A robot's waist motor needs its pinion. The motor stands upright, shaft down. The shaft is 24 mm in diameter, reaches 44 mm below the motor flange, and carries an 8 mm parallel key.

The mating wheel has 99 teeth, module 2, and stands 135 mm away. Its teeth lie between 26 and 42 mm below the flange. The pinion must pass with the motor through an 84 mm hole, whose floor is 48 mm below the flange, so that a fitter can lift the motor out.

Expect 17 N m at peak, reversing many times a minute, and 3,030 rpm, in grease. There must be no rocking play on the shaft. Tooth flanks are left as they come from heat treatment. Yearly need: 2,000.

With 99 teeth opposite and 135 mm between centres, the pinion has 36 teeth. Its tips measure 76 mm, so it lifts out through the 84 mm hole with 4 mm to spare on each side.

Reversing torque would work a sliding fit loose. The bore is therefore ground 0.03 mm under the shaft's size and the pinion goes on hot. A broached 8 mm keyway backs up the grip.

It is 22 mm wide and ends level with the shaft, so it covers 22 to 44 mm below the flange. That overlaps the wheel's teeth by 4 mm above and 2 mm below, and no shim is needed for height.

The blank is a plain cylinder of 16MnCr5, quick to turn and hob. It is case-hardened for wear, and each tooth is 0.1 mm thinner to leave room for distortion. From keyway to tooth root there are still 18 mm of steel.

CAD program (FreeCAD, mm):

```python
"""Waist pinion. z = 0 is its lower end, level with the shaft's end, 44 mm below the motor flange; z runs up toward the motor."""

import math
import FreeCAD as App
import Part
from FreeCAD import Vector

LEAD = 0.5  # lead-in chamfer
SHRUNK = 0.03  # a gear that goes hot on its shaft is so much under it
BACKLASH = 0.05
KEYWAY = (8, 3.3)  # DIN 6885: width, depth in hub
SIDES = (1, -1)

shaft = 24
module, teeth, z0, z1, shift = 2, 36, 0, 22, 0


def tooth_angle(module, teeth, shift, play, radius):
    """Half a 20 degree involute tooth's width at that radius, in radians."""
    pressure = math.radians(20)
    there = math.acos(min(module * teeth / 2 * math.cos(pressure) / radius, 1))
    return (math.pi / 2 + 2 * shift * math.tan(pressure) - play / module) / teeth + math.tan(pressure) - pressure - math.tan(there) + there


def spline(points):
    curve = Part.BSplineCurve()
    curve.interpolate(points)
    return curve.toShape()


def tooth_gap(flank):
    """The outline of one gap, from its flank (radius, half width as an angle)."""
    left, right = ([Vector(r * math.cos(side * a), r * math.sin(side * a), z0) for r, a in flank] for side in SIDES)
    return Part.Wire([
        spline(left),
        Part.makeLine(left[-1], right[-1]),
        spline(right[::-1]),
        Part.makeLine(right[0], left[0]),
    ])


def spur_gaps():
    """A tooth stands on +x."""
    root = module * (teeth / 2 + shift - 1.25)
    radii = [root + 0.35 * module * k for k in range(8)]
    flank = [(r, math.pi / teeth - tooth_angle(module, teeth, shift, BACKLASH * module, r)) for r in radii]
    gap = Part.Face(tooth_gap(flank)).extrude(Vector(0, 0, z1 - z0))
    return [gap.rotated(Vector(0, 0, 0), Vector(0, 0, 1), 360 * (k + 0.5) / teeth) for k in range(teeth)]


bore = (shaft - SHRUNK) / 2
tip = module * (teeth + 2 + 2 * shift) / 2

profile = Part.makePolygon([
    Vector(bore, 0, z0 + LEAD),
    Vector(bore + LEAD, 0, z0),
    Vector(tip, 0, z0),
    Vector(tip, 0, z1),
    Vector(bore + LEAD, 0, z1),
    Vector(bore, 0, z1 - LEAD),
    Vector(bore, 0, z0 + LEAD),
])
# The seam of the revolved blank falls in a tooth gap and in the keyway
profile.rotate(Vector(0, 0, 0), Vector(0, 0, 1), 180 / teeth)
piece = Part.Face(profile).revolve(Vector(0, 0, 0), Vector(0, 0, 1), 360)

piece = piece.cut(spur_gaps())

width, depth = KEYWAY
hub_keyway = Part.makeBox(shaft / 2 + depth, width, 400, Vector(0, -width / 2, -200))
result = piece.cut(hub_keyway)

Part.show(result)
```
